Design the rotor shaft of a servo motor; all stations are from the flange face, positive into the motor. The customer's hub runs on 16 h6 from -32 to -5 mm and may put 392 N on it radially at -16, 147 N axially and 7.1 N m. An 18 mm lip seal sits between -2.5 and 4.5, a bearing of 20 x 47 x 14 starts at 8 and locates the rotor, and one of 15 x 35 x 11 starts at 115. The laminated core, bore 22.1, lies from 35 to 95 on a 6 x 6 key 59.5 long, with a 4 mm brass ring of 22 mm bore shrunk on at each end. At 127 a coupling disc 14 mm across begins, with a slot 2.96 wide and 4 deep; the slot lies in line with the key, as the encoder behind it can be turned only 4 degrees either way to meet the magnets. The motor turns at up to 4,500 r/min, and 10,000 are made a year.

Bending is worst at the relief groove behind the front bearing, 19.4 mm across: 11.5 N m there gives 16 MPa. Plain C45 is ample, and it takes induction hardening on the seal track. I turn it from bar and grind the fits.

Diameters rise from the front, 16, 18, 20, so that seal and bearing slide on over smaller steps. A 26 mm collar stops the bearing, and a circlip groove at 6.7 holds it from the other side. The core seat is 22.06: free in the core, 0.06 tight in the brass rings. Its keyway is 66 long, so that the key's square ends clear the cutter's round ones. A 19 mm neck gives the rear bearing its shoulder.

The rear end is a 3 mm tang, 2.5 high, with 0.4 lead-ins, so the coupling's jaws spring onto it by 0.04. A square shoulder at -5 stops the hub, and a short cone behind it leads the seal's lip on. The front end has an M5 centre thread for drawing hubs on.

CAD program (CadQuery, mm):

```python
"""Shaft."""

import math
import cadquery as cq

FRONT_L = 35
FRAME_L = 60
X_FRAME = FRONT_L
X_HOUSING = X_FRAME + FRAME_L
LEAD_IN = 0.5
PITCH = {2: 0.4, 2.5: 0.45, 3: 0.5, 3.5: 0.6, 4: 0.7, 5: 0.8}
DRILL_POINT = 140
FRONT_BEARING = (20, 47, 14)
REAR_BEARING = (15, 35, 11)
SEAL = (18, 30, 7)
X_FRONT_BEARING, X_REAR_BEARING, X_SEAL_SEAT = 8, 115, 4.5
X_RETAINER = X_FRONT_BEARING + FRONT_BEARING[2]
FRONT_CLIP = (19, 1.2, 4, 2.6, 3.6)
SHAFT_D, SHAFT_OUT = 16, 32  # plain end 16 h6
SHOULDER_OUT, SEAL_LEAD = 5, (0.4, 1.1)  # a hub stops on a square shoulder 5 in front of the flange face; a cone behind it leads the seal's lip on
COLLAR_D, CORE_SEAT_D, NECK_D, JOURNAL_FIT = 26, 22.06, 19, 0.005  # journals k5; the balance rings are shrunk on 0.06 tight
CENTRE_THREAD, CENTRE_DEEP = 5, 12  # M5 centre hole for drawing on a coupling
RELIEF_W, RELIEF_DEEP = 1.3, 0.3
KEY_W = 6
KEY_SUNK = 3.5
KEYSEAT_L = 66
TANG_W, TANG_H, TANG_LEAD = 3, 2.5, 0.4  # Oldham coupling
X_TANG = X_REAR_BEARING + REAR_BEARING[2] + 0.8
BALANCE_BORE = 22
BALANCE_T = 4
COUPLING_D = 14


def slope(angle):
    return math.tan(math.radians(angle))


def revolved(corners):
    """A section of corners (r, z) revolved about z."""
    return cq.Workplane("XZ").polyline(corners).close().revolve(360, (0, 0, 0), (0, 1, 0))


def tube(outside, bore, start, end):
    return revolved([(bore / 2, start), (outside / 2, start), (outside / 2, end), (bore / 2, end)])


def drill_depth(size, deep):
    """How deep the tap drill's point goes under a thread of that depth."""
    return deep + 2 * PITCH[size] + (size - PITCH[size]) / 2 / slope(DRILL_POINT / 2)


def tapped(size, deep):
    """A blind tapped hole from z = 0 down."""
    core = (size - PITCH[size]) / 2
    return revolved([(0, 1), (size / 2, 1), (size / 2, -deep), (core, -deep), (core, -deep - 2 * PITCH[size]), (0, -drill_depth(size, deep))])


X_CORE = X_FRAME - BALANCE_T
X_NECK = X_HOUSING + BALANCE_T + 1
X_TRACK, X_JOURNAL = SEAL_LEAD[1] - SHOULDER_OUT, X_SEAL_SEAT + 0.3
X_CLIP = X_FRONT_BEARING - FRONT_CLIP[1] - 0.1
SHAFT_GROOVES = [
    (FRONT_CLIP[0], X_CLIP),
    (FRONT_BEARING[0] - 2 * RELIEF_DEEP, X_RETAINER - RELIEF_W),
    (BALANCE_BORE - 2 * RELIEF_DEEP, X_CORE),
    (REAR_BEARING[0] - 2 * RELIEF_DEEP, X_REAR_BEARING),
]


def shaft_steps():
    """Radius and station of each corner from the front end to the rear."""
    end, track, front, core, rear = (d / 2 for d in (SHAFT_D, SEAL[0], FRONT_BEARING[0] + JOURNAL_FIT, CORE_SEAT_D, REAR_BEARING[0] + JOURNAL_FIT))
    tang = COUPLING_D / 2 - 1
    return [
        (end - 0.8, -SHAFT_OUT), (end, 0.8 - SHAFT_OUT), (end, -SHOULDER_OUT),
        (track - SEAL_LEAD[0], -SHOULDER_OUT), (track, X_TRACK), (track, X_JOURNAL),
        (front - 0.4, X_JOURNAL), (front, X_JOURNAL + 0.4), (front, X_RETAINER),
        (COLLAR_D / 2, X_RETAINER), (COLLAR_D / 2, X_CORE),
        (core, X_CORE), (core, X_NECK - LEAD_IN), (core - LEAD_IN, X_NECK),
        (NECK_D / 2, X_NECK), (NECK_D / 2, X_REAR_BEARING),
        (rear, X_REAR_BEARING), (rear, X_TANG - LEAD_IN), (rear - LEAD_IN, X_TANG),
        (tang, X_TANG), (tang, X_TANG + TANG_H - 0.3), (tang - 0.3, X_TANG + TANG_H),
    ]


def tang_waste():
    """What the mill takes off both sides of a tang that lies along y and rises from z = 0, with its lead-in."""
    half = TANG_W / 2
    return (
        cq.Workplane("XZ")
        .polyline([(half, 0), (COUPLING_D, 0), (COUPLING_D, TANG_H), (half - TANG_LEAD, TANG_H), (half, TANG_H - TANG_LEAD)])
        .close()
        .extrude(COUPLING_D, both=True)
        .mirror("YZ", union=True)
    )


shaft = revolved([(0, -SHAFT_OUT), *shaft_steps(), (0, X_TANG + TANG_H)])
for floor, start in SHAFT_GROOVES:
    shaft = shaft.cut(tube(COLLAR_D, floor, start, start + RELIEF_W))

centre_hole = tapped(CENTRE_THREAD, CENTRE_DEEP).rotate((0, 0, 0), (1, 0, 0), 180).translate((0, 0, -SHAFT_OUT))
keyseat = (
    cq.Workplane("ZX")
    .workplane(offset=CORE_SEAT_D / 2 - KEY_SUNK)
    .center(X_FRAME + FRAME_L / 2, 0)
    .slot2D(KEYSEAT_L, KEY_W)
    .extrude(KEY_W)
)

result = shaft.cut(centre_hole).cut(keyseat).cut(tang_waste().translate((0, 0, X_TANG)))
```
